Each arm of a small racing quadcopter is a pair of upright plates, 30 mm apart, between two decks and a motor. Design the plate. Datum: s runs outward along the arm, z up from the lower deck's top face.

- Decks: 1.5 mm thick; the upper one's underside is at z = 35. Each has a slot 10.97 x 1.7 mm, centred at s = -2, and ends at s = 9.5.
- Motor pad: 2 mm thick, top at z = 52.5, with two tabs 5.5 mm long centred at s = 93.75 and 104.25.
- Cross spacers, 5 mm round with M3 screws, at (14, 18.5), (53, 36) and (98, 45.5).
- Three 1.6 mm wires are tied along the inner face.
- Load: 2.4 N upward at s = 99; crashes are routine.
- The arm must stand in the lower deck alone, entering with its tip raised 15 degrees. The ground is 3.15 mm below that deck.
- 8,000 a year.

The two decks can hold the plate by tabs alone, so I rout it flat from 1.5 mm G10 glass-epoxy sheet, with no bends or brackets. The beam is 20 mm deep. At the openings nearest the root, 2.4 N x 78 mm on a section modulus of 63 mm³ is 3 MPa, so windows can lighten it, and a cable tie passes through one.

Both deck tabs are 11 mm long, 0.03 mm more than their slots. They press in without end play, and their ends carry the bending moment. Shoulders bear on the decks.

The lower tab ends in a toe that reaches 3 mm under the deck, with 0.15 mm of play. It holds the arm while the upper deck is off, and its sloped underside lets the arm swing in. The toe is 2.2 mm thick and stays 0.8 mm off the ground.

The cutter needs inside radii of 0.8 mm, so the tab roots have round reliefs.

The part in FreeCAD (millimetres):

```python
"""Arm plate, drawn lying flat: x is s, y is the height above the lower deck's top face, and the thickness runs along z."""

import math
import FreeCAD as App
import Part
from FreeCAD import Vector

SHEET, PAD_SHEET = 1.5, 2
SLOT_PLAY = 0.2  # a slot takes sheet that is up to so much over size
TAB_GRIP = 0.03  # a tab is so much longer than its slot: it is pressed home by thumb, and has no end play
TAB_LEAD_IN = 0.5
CUT_R = 0.8  # least inside radius of a routed plate
M3_CLEAR = 3.2
DECK_GAP = 35
ARM_RISE = 15.5
ARM_DEPTH = 20
ROOT_S, FOOT_S, TIP_S = -7.5, 10.5, 112
TIP_TOP, TIP_BOTTOM, TIP_R, KNEE_Z, KNEE_R = 55, 35.5, 10, 14.7, 8
ARM_TAB = (ROOT_S, 3.5)  # one in each deck: their ends take the arm's bending and its swing
TOE_L, TOE_H, TOE_PLAY, HEEL_LAND = 3, 2.2, 0.15, 0.7  # the lower tab hooks under the deck, so that the arm stands while the top deck is off
EAR_L, EAR_H = 3.5, 8  # the inner shoulder under the top deck
ARM_HOLES = [(14, 18.5), (53, 36), (98, 45.5)]
CHEVRON_BAR = [(8.6, 0.7, 0.8), (20, 3.4, 0.8), (20, 5.2, 0.8), (10.3, 5.2, 1), (8.6, 3.5, 1)]  # x, y, radius, about the middle hole
CHEVRON_TIP = [(11.7, 0, 0.8), (19, -1.9, 0.8), (19, 1.9, 0.8)]
BONE_AT, BONE_L, BONE_W, BONE_END = (30, -6), 9.4, 1.8, (4, 2.4)
MOTOR_S, PAD_TOP = 99, 52.5
PAD_TAB, PAD_TAB_AT = 5.5, 5.25
SIDES = (1, -1)


def prism(edges):
    """A closed run of edges, made as thick as the sheet."""
    return Part.Face(Part.Wire(edges)).extrude(Vector(0, 0, SHEET))


def rounded(corners):
    """A polygon from (x, y, corner radius), as thick as the sheet.

    A negative radius takes a half-round bite out of a straight edge, to the left of the way it runs.
    """
    points = [Vector(x, y, 0) for x, y, r in corners]
    bends = []
    for i, (x, y, r) in enumerate(corners):
        p = points[i]
        back = (points[i - 1] - p).normalize()
        ahead = (points[(i + 1) % len(points)] - p).normalize()
        if r > 0:
            half = back.getAngle(ahead) / 2
            reach = r / math.tan(half)
            middle = p + (back + ahead).normalize() * (r / math.sin(half) - r)
            bends.append((p + back * reach, middle, p + ahead * reach))
        elif r < 0:
            left = Vector(-ahead.y, ahead.x, 0)
            bends.append((p + back * -r, p + left * -r, p + ahead * -r))
        else:
            bends.append((p, None, p))
    edges = []
    for i, (start, middle, end) in enumerate(bends):
        last = bends[i - 1][2]
        if last.distanceToPoint(start) > 1e-6:
            edges.append(Part.LineSegment(last, start).toShape())
        if middle is not None:
            edges.append(Part.Arc(start, middle, end).toShape())
    return prism(edges)


def bone(between, width, end_length, end_width):
    """A slot along x, with a round-ended slot across each end."""
    shape = Part.makeBox(between, width, SHEET, Vector(-between / 2, -width / 2, 0))
    r = end_width / 2
    h = end_length / 2 - r
    for side in SIDES:
        x = side * between / 2
        end = prism([
            Part.LineSegment(Vector(x + r, -h, 0), Vector(x + r, h, 0)).toShape(),
            Part.Arc(Vector(x + r, h, 0), Vector(x, h + r, 0), Vector(x - r, h, 0)).toShape(),
            Part.LineSegment(Vector(x - r, h, 0), Vector(x - r, -h, 0)).toShape(),
            Part.Arc(Vector(x - r, -h, 0), Vector(x, -h - r, 0), Vector(x + r, -h, 0)).toShape(),
        ])
        shape = shape.fuse(end)
    return shape.removeSplitter()


def tab_slot(length, sheet=SHEET):
    """The slot for a tab, along x. Its flat ends grip the tab."""
    # The cutter runs out to both sides at each end
    between = length - TAB_GRIP - 2 * CUT_R
    return bone(between, sheet + SLOT_PLAY, sheet + 2 * CUT_R, 2 * CUT_R)


def reliefs(tab, level):
    """Where the cutter clears the two roots of a tab."""
    return [(tab[0] - CUT_R, level, -CUT_R), (tab[1] + CUT_R, level, -CUT_R)]


ARM_SLOPE = App.Placement(Vector(*ARM_HOLES[1], 0), App.Rotation(Vector(0, 0, 1), ARM_RISE))


def arm_edge(height, side):
    """Where the arm's upper (1) or lower (-1) sloping edge reaches a height."""
    s, z = ARM_HOLES[1]
    rise = math.radians(ARM_RISE)
    return s + (height - z - side * ARM_DEPTH / 2 / math.cos(rise)) / math.tan(rise), height


(inner, outer), toe = ARM_TAB, -SHEET - TOE_PLAY
hook = [(inner, toe, 0), reliefs(ARM_TAB, toe)[0], (inner - TOE_L, toe, TAB_LEAD_IN), (inner - TOE_L, toe - TOE_H, 1), (inner + TOE_L, toe - TOE_H, 2),
        (outer - TAB_LEAD_IN, -SHEET, 0), (outer, -HEEL_LAND, 0), (outer, 0, 0), reliefs(ARM_TAB, 0)[1]]
beam = [(FOOT_S, 0, 0), (*arm_edge(KNEE_Z, -1), KNEE_R), (*arm_edge(TIP_BOTTOM, -1), TIP_R), (TIP_S, TIP_BOTTOM, TIP_R), (TIP_S, TIP_TOP, 0),
        (*arm_edge(TIP_TOP, 1), 0), (*arm_edge(DECK_GAP, 1), TIP_R)]
head = [reliefs(ARM_TAB, DECK_GAP)[1], (outer, DECK_GAP, 0), (outer, DECK_GAP + SHEET, TAB_LEAD_IN), (inner, DECK_GAP + SHEET, TAB_LEAD_IN),
        (inner, DECK_GAP, 0), reliefs(ARM_TAB, DECK_GAP)[0],
        (inner - EAR_L, DECK_GAP, 0), (inner - EAR_L, DECK_GAP - EAR_H / 2, 2), (inner, DECK_GAP - EAR_H, 2)]
plate = rounded(hook + beam + head)

cutouts = [Part.makeCylinder(M3_CLEAR / 2, SHEET, Vector(s, z, 0)) for s, z in ARM_HOLES]
for side in SIDES:
    cutouts.append(tab_slot(PAD_TAB, PAD_SHEET).translated(Vector(MOTOR_S + side * PAD_TAB_AT, PAD_TOP - PAD_SHEET / 2, 0)))

windows = []
for way in SIDES:
    windows.append(rounded([(way * x, y, r) for x, y, r in CHEVRON_TIP]))
    for side in SIDES:
        windows.append(rounded([(way * x, side * y, r) for x, y, r in CHEVRON_BAR]))
    windows.append(bone(BONE_L - BONE_END[1], BONE_W, *BONE_END).translated(Vector(way * BONE_AT[0], BONE_AT[1], 0)))
cutouts += [window.transformed(ARM_SLOPE.toMatrix()) for window in windows]

result = plate.cut(cutouts).removeSplitter()
Part.show(result)
```
